- Holds a whip antenna upright on a drone's landing leg; a second one on the opposite leg can guide a lead.
- Leg: 25 mm round tube, leaning 15.5° from upright. It may not be drilled. The clip can slide on from the leg's end.
- Antenna: threaded barrel of 6.35 mm diameter, 19 mm long, under a 9 mm base. Its nut is 2.5 mm high and 8 mm across flats. At least 8 mm of barrel must stay free below the nut for the cable's plug.
- The antenna is 92 mm tall and weighs 12 g. Grass and hands will knock it.
- Rain, vibration, petrol splashes, 0 to 40 °C.
- 120 a year.

The leg may not be drilled, so the clip grips it. It is a collar with a 25.05 mm bore and 3 mm wall, 14 mm high, split by a 2 mm slit. One 2.9 mm tapping screw draws the ears together: it passes freely through one and bites in a 2.3 mm hole in the other, so no nut is needed.

The antenna sits in a boss on the side of the collar, tilted 15.5° so that the whip stands upright on the leaning leg. The boss is 6 mm thick. With the 2.5 mm nut that leaves 10.5 mm of the barrel free for the plug. The hole is 22 mm from the leg's axis, so the nut's corners clear the collar by about 2 mm and can turn.

A tilted boss on a split collar would need a mould with slides. At 120 a year I print it in nylon powder; PA12 flexes at the slit without cracking and bears petrol.

CAD program (CadQuery, mm):

```python
"""Leg clip."""

import math
import cadquery as cq

CLEAR = {3: 3.4, 4: 4.5, 5: 5.5, 6: 6.6, 8: 9}  # clearance holes, ISO 273
PILOT = 2.3  # for 2.9 tapping screws
LEG_D = 25
LEG_ANGLE = 15.5
LEAN = math.radians(LEG_ANGLE)
CLIP_H = 14
CLIP_BOSS = 22
CLIP_BOSS_T = 6
SMA_D = 6.35


def slit_collar(d, height):
    """A collar about z, with its slit, ears and a tapping screw's holes toward -y."""
    ear_y = d / 2 + 11
    ears = cq.Workplane("XY").box(14, ear_y, height).translate((-1, -ear_y / 2, 0))
    bore = cq.Workplane("XY").circle((d + 0.05) / 2).extrude(height, both=True)
    slit = cq.Workplane("XY").box(2, d, 2 * height).translate((0, -d / 2, 0))
    screw = cq.Workplane("YZ", origin=(0, -d / 2 - 6, 0))
    return (
        cq.Workplane("XY")
        .circle(d / 2 + 3)
        .extrude(height / 2, both=True)
        .union(ears)
        .cut(bore)
        .cut(slit)
        .cut(screw.circle(CLEAR[3] / 2).extrude(6))
        .cut(screw.circle(PILOT / 2).extrude(-8))
    )


plumb, at = (math.sin(LEAN), 0, math.cos(LEAN)), (0, CLIP_BOSS, 0)
root = CLIP_BOSS - LEG_D / 2 - 0.5
boss = (
    cq.Workplane(cq.Plane(origin=at, xDir=(0, 1, 0), normal=plumb))
    .moveTo(-root, -6.5)
    .lineTo(0, -6.5)
    .threePointArc((6.5, 0), (0, 6.5))
    .lineTo(-root, 6.5)
    .close()
    .moveTo(0, 0)
    .circle((SMA_D + 0.35) / 2)  # for an SMA bulkhead, or a lead
    .extrude(CLIP_BOSS_T / 2, both=True)
)

result = slit_collar(LEG_D, CLIP_H).union(boss)
```
